- Rear sheet of an indoor wall box, 660 wide, 914 high. It passes the weight of the whole panel to the wall.
- Datum: x from the centre line, z up from the bottom of the box, in mm.
- Wall: four M10 anchors, 572 × 800 apart about the box's middle.
- Interior: four M10 studs at x ±207, z 79.5 and 816.5. Their heads, 20 across and 3 thick, lie behind the sheet.
- End walls: 20 mm flanges against the front face, with 4.2 mm holes at x 0, ±146 and ±292, 11 from each box end.
- Side walls: 1.5 mm flanges behind the sheet, with seven 4.2 mm holes at x ±317.5, pitch 139.7 about mid-height. Rivet heads add 1.4. The inside bends start at x ±327.
- A small bracket on the front: two 6 mm rivets at x ±31, z 843.5.
- Load: 36 kg of panel plus 150 N of breakers.
- 2,000 a year.

The wall must meet only the four anchor places, although stud heads and side flanges also lie behind this sheet. Each anchor hole therefore sits in a dimple pressed 4 mm to the rear. That clears the 3 mm stud heads by 1 mm, and the side flanges with their rivet heads (1.5 + 1.4 = 2.9 mm) by 1.1 mm.

The anchors share 36 × 9.81 + 150 = 503 N, about 126 N each. Their 12.5 mm holes leave 1.25 mm each way for error in the wall drilling.

The sheet is 653 mm wide, so each edge stops 0.5 mm before the bend of a side wall and the flange can lie flat. It is 911 mm high, 1.5 mm short of the box at each end.

It is 1.5 mm DC01, sheared, then punched and dimpled on a turret, which needs no die of its own at 2,000 a year. Powder coat follows the welding of the studs, with earth contacts masked. Four spare 4.5 mm holes complete it.

The part in OpenSCAD (millimetres):

```openscad
// Back. Its origin is the middle of its front face, 457 above the bottom of the box; x is the brief's, y points up and z to the front.

$fn = 96;
eps = 0.01;

SIDES = [-1, 1];
SHEET = 1.5;  // thickness of this sheet and of the box walls
BOX_HIGH = 914;
BACK_W = 653;
WALL_HOLE = 12.5;
WALL_HOLES = [572, 800];
WALL_SEAT = 26;
WALL_SEAT_DEEP = 4;
WALL_SEATS = [for (s = SIDES, e = SIDES) [s * WALL_HOLES[0] / 2, e * WALL_HOLES[1] / 2]];
SPARE_HOLE = 4.5;
SPARE_HOLES = [for (s = SIDES, y = [148.5, 227.5]) [s * 282.5, s * y]];
RIVET_HOLE = 4.2;
RIVET_EDGE = 11;
SEAM_RIVET_X = 317.5;
SEAM_RIVETS = [for (s = SIDES, k = [-3:3]) [s * SEAM_RIVET_X, 139.7 * k]];
END_RIVETS_X = [for (k = [-2:2]) 146 * k];
LEDGE_Z = 843.5;
LEDGE_RIVET_X = 31;
LEDGE_RIVET_HOLE = 6.2;
PAN_Z = 448;
STUD_X = 207;
STUD_Y = 368.5;
STUD_HOLE = 10.2;
STUDS = [for (e = [1, -1], s = SIDES) [s * STUD_X, PAN_Z + e * STUD_Y]];

// Round holes square to the sheet, which reach so far to either side of z = 0.
module holes(places, d, reach = 300) {
    for (p = places)
        translate([p[0], p[1], 0])
            cylinder(d = d, h = 2 * reach, center = true);
}

// Tapered dimples with their rims at height z, run on upwards by eps.
module seats(places, d, deep, z = 0) {
    for (p = places)
        translate([p[0], p[1], z])
            rotate_extrude()
                polygon([
                    [0, -deep],
                    [d / 2, -deep],
                    [d / 2 + deep, 0],  // the turret's emboss has no blend at rim and floor
                    [d / 2 + deep, eps],
                    [0, eps]
                ]);
}

middle = BOX_HIGH / 2;

difference() {
    union() {
        translate([-BACK_W / 2, -(BOX_HIGH - 2 * SHEET) / 2, -SHEET])
            cube([BACK_W, BOX_HIGH - 2 * SHEET, SHEET]);
        seats(WALL_SEATS, WALL_SEAT, WALL_SEAT_DEEP, -SHEET);
    }
    seats(WALL_SEATS, WALL_SEAT, WALL_SEAT_DEEP);
    holes(WALL_SEATS, WALL_HOLE);
    holes(SEAM_RIVETS, RIVET_HOLE);
    holes([for (x = END_RIVETS_X, e = SIDES) [x, e * (middle - RIVET_EDGE)]], RIVET_HOLE);
    holes([for (s = SIDES) [s * LEDGE_RIVET_X, LEDGE_Z - middle]], LEDGE_RIVET_HOLE);
    holes([for (p = STUDS) [p[0], p[1] - middle]], STUD_HOLE);
    holes(SPARE_HOLES, SPARE_HOLE);
}
```
